This frame joins a thin plastic cover to a cast joint housing and presses on the seal between them. Take z along the joint's axis, from the axis of the side port, and x toward that port.

- Housing: its end face crosses the axis at z 26.5 and rises 25° toward the port. A hollow cord lies in it on an ellipse of 85.5 × 94.3 and stands 0.9 proud; it wants 0.5 of squeeze. From x = -5 to the port side, a spigot 1.5 high with an outline of 83.7 × 92.5 stops the cover sliding down the slant.
- Cover: 2 mm wall, Ø89 outside at z 0 and narrowing 0.7° a side. Its edge crosses the axis at z 34.5 and rises 20°. Screws elsewhere pull it down and set its height.
- Inside: circuit boards of Ø80, up to z 42.5, and a screw head that reaches 40.4 from the axis at z 31.5.

It must keep out splashes. We need 3,000 a year.

The frame must press evenly on the cord without touching the housing. PC-ABS bonds well to a plastic cover, and injection moulding makes both slanted faces in one shot.

The lower face stands 0.4 mm off the housing, so the cord's 0.9 becomes 0.5 of squeeze. As the two planes differ by 5°, the frame is 3.1 mm high at the port and 12.1 mm opposite.

Its wall is 3.2 mm, against the cover's 2, to keep the pressing face stiff; at that face itself the rebate for the spigot leaves about 2 mm. The outside follows the cover's taper, and the inside still clears the boards by about 0.8 mm and the screw head by 0.5.

On top, a lip 1.1 thick and 1.5 high stands inside the cover with 0.1 mm for adhesive, so the lip locates the cover while it sets.

A rebate inside the lower edge takes the spigot. It runs along the joint's axis, the way the cover goes on, while the spigot stands square to the slanted face. At the sides its play narrows from 0.2 mm at the mouth to about 0.1 at the spigot's tip. At the port it widens to 0.6 at the tip, so there the 0.2 at the mouth stops the slide. The cover thus finds its place easily and can then shift little. The rebate is 1.9 deep along the axis, or 1.7 square to the face, and the spigot enters it by 1.1, so the spigot never bottoms.

CAD program (CadQuery, mm):

```python
"""Small rim."""

import math
import cadquery as cq

SPLIT_ANGLE, RIM_ANGLE = 25, 20
COVER_WALL = 2
COVER_DRAFT = 0.7
RIM_LIP = 1.5
TRIM_PLAY = 0.1
COVER_CORD = 1.8
RIM_GAP = 0.4
SPIGOT_H = 1.5


class SMALL:
    """Joints 4 to 6."""
    barrel, inner = 44.5, 41
    top = 60.4
    split_z, rim_z = 26.5, 34.5


def slanted(z, angle):
    a = math.radians(angle)
    return cq.Plane((0, 0, z), (math.cos(a), 0, math.sin(a)), (-math.sin(a), 0, math.cos(a)))


def seal_face(s, z=0):
    face = slanted(s.split_z, SPLIT_ANGLE)
    face.origin = face.origin + face.zDir * RIM_GAP + cq.Vector(0, 0, z)
    return face


def rim_face(s, z=0):
    return slanted(s.rim_z + z, RIM_ANGLE)


def tan(degrees):
    return math.tan(math.radians(degrees))


def seal_track(s):
    """Half axes of the O-ring's groove on the slanted face."""
    middle = (s.barrel + s.inner) / 2
    return middle / math.cos(math.radians(SPLIT_ANGLE)), middle


def cover_cone(s, inset):
    r = s.barrel - inset
    return (
        cq.Workplane("XZ")
        .polyline([(0, 0), (r, 0), (r - s.top * tan(COVER_DRAFT), s.top), (0, s.top)])
        .close()
        .revolve(360, (0, 0), (0, 1))
    )


def half_space(plane, depth):
    return cq.Workplane(plane).rect(200, 200).extrude(depth)


s = SMALL

# rebate for the housing's spigot
ellipses = []
for z, play in ((0, 2 * TRIM_PLAY), (SPIGOT_H + 0.4, TRIM_PLAY / 2)):
    half_x, half_y = [half - COVER_CORD / 2 + play for half in seal_track(s)]
    ellipses.append(cq.Workplane(seal_face(s, z)).ellipse(half_x, half_y).val())
rebate = cq.Workplane(obj=cq.Solid.makeLoft(ellipses, True))

lip = cover_cone(s, COVER_WALL + 0.1).cut(half_space(rim_face(s, RIM_LIP), 100))

result = (
    cover_cone(s, 0)
    .cut(half_space(rim_face(s), 100))
    .union(lip)
    .cut(half_space(seal_face(s), -100))
    .cut(cover_cone(s, s.barrel - s.inner - 0.3))
    .cut(rebate)
)
```
